- Top plate of a jack's lifting claw. Loads rest on it, and a low toe hangs from it.
- Datum: ram axis, at the height of the upright's top face; x points away from the toe.
- Upright: welded below, x −46.2 to −31.2, 51.4 mm wide. Two 6 mm side plates, 51.4 mm apart, are welded along the flanks.
- Ram: 27.9 mm diameter with a 1 mm chamfer, ending 3 mm above the datum, with an M8 thread in its end.
- Guide: fixed to the jack's body; the upright's foot bears on it about 205 mm below the datum, which keeps the hanging load from tipping the claw.
- Loads: 49 kN over the ram, or 24.5 kN hanging as far out as x −87.2.
- A load near the free edge must not prise the claw off the ram.
- Top at most 20 mm above the datum.
- Oily steel rests on it. 3,000 a year.

The guide keeps the hanging load from tipping the claw, with a side force of 24.5 kN × 87.2 mm / 205 mm = 10.4 kN there and at the ram. The plate bends most at the upright's inner face: the ram's push gives 24.5 kN × 31.2 mm = 0.76 kN·m, and the side force, 9 mm below the plate's middle, adds 0.09 kN·m. With the side force's pull, a section 51.4 × 20 mm sees about 260 MPa without help from the side plates. Structural steel, at about 345 MPa, would not yield but would have little to spare, so I use 450 HB wear plate, which also resists dents, and 690 MPa weld metal still has margin.

The blank is laser cut and then milled. Underneath, a 28.1 mm seat, 3 mm deep, locates the ram. At 49 kN the ram's end presses with about 106 MPa. A countersunk hole takes an M8 screw below the load face.

The raised load face stops at x 16, about 3 mm beyond the ram's contact edge, so a load there has little lever to lift the claw. The M8 screw, 13 mm inside the contact edge, holds the claw down: even all 49 kN at x 16 pulls it with 49 kN × 3 mm / 13 mm = 11 kN, and in class 8.8 it breaks at no less than 23 kN. From there to the end at x 28 the plate is 1.5 mm lower. Three vee grooves, 0.8 mm deep, give oily steel some grip.

The part in CadQuery (millimetres):

```python
"""Head."""

import cadquery as cq

BASE_W = 140
SHELL_D = 57
RAIL_W = 50
RAIL_T = 3
FORK_END = -SHELL_D / 2 - RAIL_T
RAM_D = 28
UPRIGHT_T = 14
RAIL_PLAY = 0.7
CLAW_BACK, CLAW_W = FORK_END - RAIL_PLAY - UPRIGHT_T, RAIL_W + 2 * RAIL_PLAY
HEAD_END, HEAD_T, HEAD_R, HEAD_END_R = 28, 20, 6, 3
PAD_END, PAD_H = 16, 1.5  # the load face ends about 3 mm beyond the ram's contact edge, so that a load has little lever to prise the claw off it
SEAT_D = RAM_D + 0.1
SEAT_DEPTH = 3
HEAD_HOLE = 9
HEAD_SINK = 18.5
GROOVE_DEPTH = 0.8
HEAD_GROOVES = (-12, 0, 12)


def vees(xs, z):
    return (
        cq.Workplane("XZ")
        .pushPoints([(x, z) for x in xs])
        .polygon(4, 2 * GROOVE_DEPTH)
        .extrude(BASE_W / 2, both=True)
    )


head = (
    cq.Workplane("XZ")
    .polyline([
        (CLAW_BACK, 0),
        (HEAD_END, 0),
        (HEAD_END, HEAD_T - PAD_H),
        (PAD_END, HEAD_T - PAD_H),
        (PAD_END, HEAD_T),
        (CLAW_BACK, HEAD_T),
    ])
    .close()
    .extrude(CLAW_W / 2, both=True)
)
head = head.faces(">X").edges("|Y").fillet(HEAD_END_R)
head = head.faces("<X").edges(">Z").fillet(HEAD_R)
head = (
    head.faces("<Z").workplane(origin=(0, 0, 0))
    .circle(SEAT_D / 2).cutBlind(-SEAT_DEPTH)
    .faces(">Z").workplane(origin=(0, 0, HEAD_T))
    .cskHole(HEAD_HOLE, HEAD_SINK, 90)
    .cut(vees(HEAD_GROOVES, HEAD_T))
)

result = head
```
